Please design the junction that joins six air lines inside a pump case. Datum: the point midway between two valve nozzles, on their shoulders; z up, y pointing away from the valves, mm.

The nozzles are at z ±8 and point along y. Short straight silicone tubes, 3 bore × 6 outside, link them to the junction, shoulder to shoulder in 16. The same size of tube leaves on the far side for four more items: a pressure sensor up in the lid, the outlet socket at mid height, a relief valve, and a vent valve near the floor.

The tubes carry the junction; nothing else does. The case floor is at z −17.5, the boards at z 26.9, and a battery stands 8.2 to one side of the nozzles' plane. Air runs from −60 to 90 kPa; design for 110 kPa. We build 20,000 a year.

Six lines at one pressure need only a common tube with barbs. This one stands upright, 31 mm long and 9 mm across, in injection moulded ABS. With its end plugs it still clears the floor.

Two barbs at ±8 mm face the valves. The other four stand opposite at ±4 and ±12 mm, in the order in which their tubes leave: sensor at the top, vent valve at the bottom. That 8 mm pitch leaves 2 mm between the 6 mm tubes.

The bore is cored from both ends, 6 mm at the mouths and 5.4 mm in the middle, so the cores draw; glued stoppers then close it. Slides from each side form the barbs' 1.5 mm passages. Each barb is 7 mm long, with a 4.4 mm crest to grip the 3 mm tube and a 2.7 mm tip that starts easily. At 110 kPa the 1.5 mm wall sees 0.11 × 3 / 1.5 = 0.22 N/mm², so strength does not decide its thickness.

The part in FreeCAD (millimetres):

```python
"""Air block. A tube with a row of barbs on each side.

The origin is the middle of the tube, 20.5 mm from the brief's datum, away from the valves. x runs up the tube (the brief's z), and y points toward the valves.
"""

import FreeCAD as App
import Part
from FreeCAD import Vector

INNER = (3, 6)
BARB_L = 7
BARB_SHANK = 0.2
BARB_WALL = 0.95
BARB_CREST, BARB_LEAD = 0.48, (1, 0.15)  # the crest, as a share of the tube's wall; the nose: its length, and how far it ends inside the bore
GALLERY_D = 9
GALLERY_BORE = 6
PORT_SPREAD = 8
BLOCK_L = 31
BLOCK_PORTS = {"upper": (PORT_SPREAD, 1, INNER), "lower": (-PORT_SPREAD, 1, INNER), "sensor": (12, -1, INNER), "socket": (4, -1, INNER), "relief": (-4, -1, INNER), "vent": (-12, -1, INNER)}


def lathe(points):
    """A round piece about x, from its half section (x, radius)."""
    outline = Part.makePolygon([Vector(x, r, 0) for x, r in points + points[:1]])
    return Part.Face(outline).revolve(Vector(0, 0, 0), Vector(1, 0, 0), 360)


def barb(x, tube, way=1, length=BARB_L):
    """The half section of a barb from its shoulder at x to its tip, which is smaller than the tube's bore."""
    shank, crest, tip = tube[0] / 2 + BARB_SHANK, x + way * length * 0.55, x + way * length
    return [(x, shank), (crest, shank), (crest, tube[0] / 2 + BARB_CREST * (tube[1] - tube[0]) / 2), (tip - way * BARB_LEAD[0], shank), (tip, tube[0] / 2 - BARB_LEAD[1])]


def passage(tube):
    return tube[0] / 2 + BARB_SHANK - BARB_WALL


def port(x, side, tube):
    """The shoulder of a gallery's barb; its x points out of the barb."""
    return App.Placement(Vector(x, side * GALLERY_D / 2, 0), App.Rotation(Vector(0, 0, 1), side * 90)).toMatrix()


def gallery_cores(length, ports):
    """The bore from each end, and the passage of each barb."""
    bore = lathe([(0, 0), (0, GALLERY_BORE / 2 - 0.3), (length / 2, GALLERY_BORE / 2), (length / 2, 0)])
    bores = [bore, bore.rotated(Vector(0, 0, 0), Vector(0, 0, 1), 180)]
    passages = [lathe([(-GALLERY_D / 2, 0), (-GALLERY_D / 2, passage(p[2]) - 0.1), (BARB_L, passage(p[2])), (BARB_L, 0)]).transformed(port(*p)) for p in ports.values()]
    return bores, passages


length = BLOCK_L
ports = BLOCK_PORTS

barbs = [lathe([(-2, 0), (-2, p[2][0] / 2 + BARB_SHANK), *barb(0, p[2])[1:], (BARB_L, 0)]).transformed(port(*p)) for p in ports.values()]
bores, passages = gallery_cores(length, ports)
gallery = Part.makeCylinder(GALLERY_D / 2, length, Vector(-length / 2, 0, 0), Vector(1, 0, 0))
gallery = gallery.multiFuse(barbs).removeSplitter()
gallery = gallery.cut(bores + passages).removeSplitter()

result = gallery
Part.show(result)
```
